Each front wheel of an underwater robot turns at about 19 rpm on a fixed axle, wet and never greased. All distances count outward from the face of a 9 mm boss in the chassis, piloted for a 4.2 x 16 mm screw. Round the boss lies a socket of 22.7 mm bore at that face, widening by 0.02 mm per mm; its mouth is at 3 mm and its floor at -14.5 mm. The wheel's bore runs from 22.9 mm diameter at 3.4 mm to 23.6 mm at 36 mm, where it opens into a recess of 29.6 mm. A hub cap snaps into the axle's outer end with a 17.2 mm plug, 9 mm long, whose springy bead of 18 mm sits 5 mm deep. If the robot lands on one wheel, 180 N act at 28 mm. Yearly need: 40,000.

Acetal runs on the wheel's plastic in water without grease and can't rust, so axle and bearing are one injection-moulded piece.

The outside follows the wheel's taper with 0.12 mm of play a side. A 28.2 mm head at 36.3 mm keeps the wheel on and leaves it a little end play.

The screw pulls a 3 mm floor onto the boss. That alone would rock, so a skirt reaches 13.5 mm further in, round the boss, and the axle sits 16.5 mm deep in its socket. The landing load acts 25 mm outside the socket's mouth: 180 x 25 / 820 mm³ = 5.5 MPa, far below what acetal bears.

The inside is hollow, which keeps the walls near 3 mm and gives the screwdriver its way in. Near the outer end a groove 0.4 mm deep takes the cap's bead. Its outer side is a ramp, so the cap can be pried off again.

CAD program (FreeCAD, mm):

```python
"""Front stub axle."""

import FreeCAD as App
import Part
from FreeCAD import Vector
from math import sin, tan

WALL = 3
DRAFT = 0.01  # per mm of depth, 0.6 degrees
AXLE_SCREW = (4.2, 16, 3.3, 4.7)
STUB_FOOT_X, STUB_HEAD_X, STUB_SKIRT, STUB_R, STUB_BORE_R, CAP_R = 144, 180, 13.5, 11.3, 8.7, 14.5
CAP_BEAD = 0.35
CAP_BEAD_DEPTH = 5
CAP_RAMP = 0.8


def outline(corners):
    """A closed line through corners (x, z, radius) on the XZ plane."""
    count, points = len(corners), [Vector(c[0], 0, c[1]) for c in corners]
    starts, ends, arcs = [], [], []
    for k, corner in enumerate(corners):
        start = end = points[k]
        arc = None
        if len(corner) > 2:
            radius = corner[2]
            back = (points[k - 1] - points[k]).normalize()
            along = (points[(k + 1) % count] - points[k]).normalize()
            half = back.getAngle(along) / 2
            reach = radius / tan(half)
            start, end = points[k] + back * reach, points[k] + along * reach
            middle = points[k] + (back + along).normalize() * (radius / sin(half) - radius)
            arc = Part.Arc(start, middle, end).toShape()
        starts.append(start)
        ends.append(end)
        arcs.append(arc)
    edges = []
    for k in range(count):
        if arcs[k]:
            edges.append(arcs[k])
        edges.append(Part.LineSegment(ends[k], starts[(k + 1) % count]).toShape())
    return Part.Wire(edges)


offset = 0

head = STUB_HEAD_X + offset + 0.3 - STUB_FOOT_X
top, bore, groove = STUB_R + DRAFT * head, STUB_BORE_R, head + WALL - CAP_BEAD_DEPTH
tip = STUB_R - DRAFT * STUB_SKIRT
profile = Part.Face(outline([(AXLE_SCREW[3] / 2, 0), (bore - 0.1, 0, 1), (bore + 0.1, -STUB_SKIRT), (tip - 0.6, -STUB_SKIRT), (tip + DRAFT * 0.6, 0.6 - STUB_SKIRT),
                             (top, head), (CAP_R - 0.4, head), (CAP_R - 0.5, head + WALL), (bore + 0.5, head + WALL), (bore, head + WALL - 0.5),
                             (bore - 0.045, groove + CAP_RAMP), (bore + CAP_BEAD + 0.05, groove), (bore + CAP_BEAD + 0.02, groove - 1.5), (bore - 0.08, groove - 3.4),
                             (bore - DRAFT * (head + 8), WALL, 1), (AXLE_SCREW[3] / 2, WALL)]))
part = profile.revolve(Vector(0, 0, 0), Vector(0, 0, 1), 360)

result = part
Part.show(result)
```
